- Clockwise propeller, seen from above, for a heavy-lift drone: 15 inches (381 mm) across.
- Target: 75 N at 8,500 rpm, from a motor with 2 N m at peak and 1 N m lasting.
- Datum: the seat on the motor, 20 mm across, with twelve radial grooves 0.3 mm deep. It is cut away between radii of 5.5 and 8.5 mm.
- The 6 mm shaft rises 21.5 mm above the seat. A 12 mm washer and an M6 locknut clamp the hub, and the thread starts at 10 mm.
- A deck corner with its cover lies under the blades from 155 mm radius outward, and a screw head there stands 0.7 mm above the seat.
- Neighbouring rotors turn 457.5 mm away.
- Outdoors; cheap enough to replace after a knock. 2,000 a year.

Two blades of this chord would give about two thirds of the thrust, so there are three. The chord is 33 mm at 75 mm radius and about 11 mm at the tip. The angle falls from 24° at 75 mm to 11° at 155 mm, a pitch near 8 inches. The outer blade sits more than 10 mm above the seat, clear of the deck's corner.

Two thousand a year justify a mould, and glass-filled nylon is stiff and cheap. The hub is 22 mm across and 12 mm high. Six holes cored from below leave walls of 2 to 3 mm, which limits sink marks. They lie over the seat's cut-away ring, so mostly solid material meets the grooves. Between the blades the hub narrows upward from 1 mm above the seat, where the mould parts. Under the blades only the lower mould half can form its wall, and there this taper would be an undercut of 0.05 to 0.09 mm a side. So the wall under each blade widens upward at 0.6° as far as the blade. It starts with a step of 0.2 mm, which spares the mould a feather edge, and its sides lean 5° where the mould halves close on each other.

At 8,500 rpm each blade pulls about 950 N. With 25 N of lift, the stress at the hub is roughly 85 MPa, against about 100 for moist material. That margin is thin, so an overspeed test comes before release.

The model, in build123d:

```python
"""Propeller CW."""

import math
from build123d import *

PROP_D, HUB_D, HUB_H, HUB_BORE, HUB_WAIST, HUB_ROUND, BLADES = 381, 22, 12, 6.1, 1, 2, 3
HUB_HOLE_D, HUB_HOLE_R, HUB_HOLE_DEPTH, HUB_HOLES, DRAFT = 3.8, 7, 9.5, 6, 0.6
BLADE = [(6, 7.5, -7, 9.5, 6.5, 5.5), (20, 11.5, -10.5, 12.8, 4.2, 4.7), (42, 13.5, -14.5, 17, 1.8, 4.3), (75, 16, -14, 18.5, 5.2, 3.7),
         (115, 16.5, -10.5, 17.3, 9.6, 2.8), (155, 12.5, -6.5, 14.6, 11, 1.9), (194, 4, -6.7, 12.8, 11.5, 1.2)]
FOIL = [(0, 0), (0.04, 0.46), (0.13, 0.83), (0.3, 1), (0.55, 0.82), (0.8, 0.42), (1, 0)]  # share of the chord, share of the thickness
EDGE_T, CAMBER = 0.8, 0.035
ROOT_STEP, ROOT_WALL = 0.2, [(9.2, HUB_WAIST), (8.4, 9.9), (-7.9, 6.1), (-8.4, HUB_WAIST)]  # hub wall under a blade: step, outline as (y, z) with its top in the blade
UP = (Align.CENTER, Align.CENTER, Align.MIN)


def turned(points):
    """Half a section as (diameter, z), ready to revolve."""
    with BuildSketch(Plane.XZ, mode=Mode.PRIVATE) as section:
        Polygon(*[(d / 2, z) for d, z in points], align=None)
    return section.sketch


def blade_line(row, hand, side, shares=FOIL):
    """A spline from the leading to the trailing edge: side 1 is the back, -1 the face, 0 the mean line."""
    x, lead_y, trail_y, lead_z, trail_z, thick = row
    rise = lambda s, t: 4 * CAMBER * (lead_y - trail_y) * s * (1 - s) + side * (EDGE_T + (thick - EDGE_T) * t) / 2
    points = [Vector(x, hand * (lead_y + (trail_y - lead_y) * s), lead_z + (trail_z - lead_z) * s + rise(s, t)) for s, t in shares]
    return Edge.make_spline(points, parameters=[s for s, _ in shares])


def blade_section(row, hand):
    back, face = blade_line(row, hand, 1), blade_line(row, hand, -1)
    return Face(Wire([back, Edge.make_line(back @ 1, face @ 1), face, Edge.make_line(face @ 0, back @ 0)]))


hand = -1

lean = 2 * math.tan(math.radians(DRAFT))
with BuildPart() as blade:
    loft([blade_section(row, hand) for row in BLADE])
    Cylinder(PROP_D / 2, 4 * HUB_H, rotation=(0, 0, 180), mode=Mode.INTERSECT)
with BuildPart() as wall:  # formed by the lower mould half, so it widens upward
    with BuildSketch(Plane.YZ.offset(HUB_D / 2)):
        Polygon(*[(hand * y, z) for y, z in ROOT_WALL], align=None)
    extrude(amount=HUB_D / 4, both=True)
    Cone(HUB_D / 2 + ROOT_STEP, HUB_D / 2 + ROOT_STEP + lean * HUB_H / 2, HUB_H, rotation=(0, 0, 180), align=UP, mode=Mode.INTERSECT)
with BuildPart() as prop:
    revolve(turned([(0, 0), (HUB_D - lean * HUB_WAIST, 0), (HUB_D, HUB_WAIST), (HUB_D - lean * (HUB_H - HUB_WAIST), HUB_H), (0, HUB_H)]), Axis.Z)
    fillet(prop.edges().filter_by(GeomType.CIRCLE).sort_by(Axis.Z)[-1], HUB_ROUND)
    with PolarLocations(0, BLADES):
        add(blade.part)
        add(wall.part)
    Cone(HUB_BORE / 2, (HUB_BORE + lean * HUB_H) / 2, HUB_H, align=UP, mode=Mode.SUBTRACT)
    with PolarLocations(HUB_HOLE_R, HUB_HOLES, start_angle=180 / HUB_HOLES):  # cored from below
        Cone(HUB_HOLE_D / 2, (HUB_HOLE_D - lean * HUB_HOLE_DEPTH) / 2, HUB_HOLE_DEPTH, align=UP, mode=Mode.SUBTRACT)

result = prop.part
```
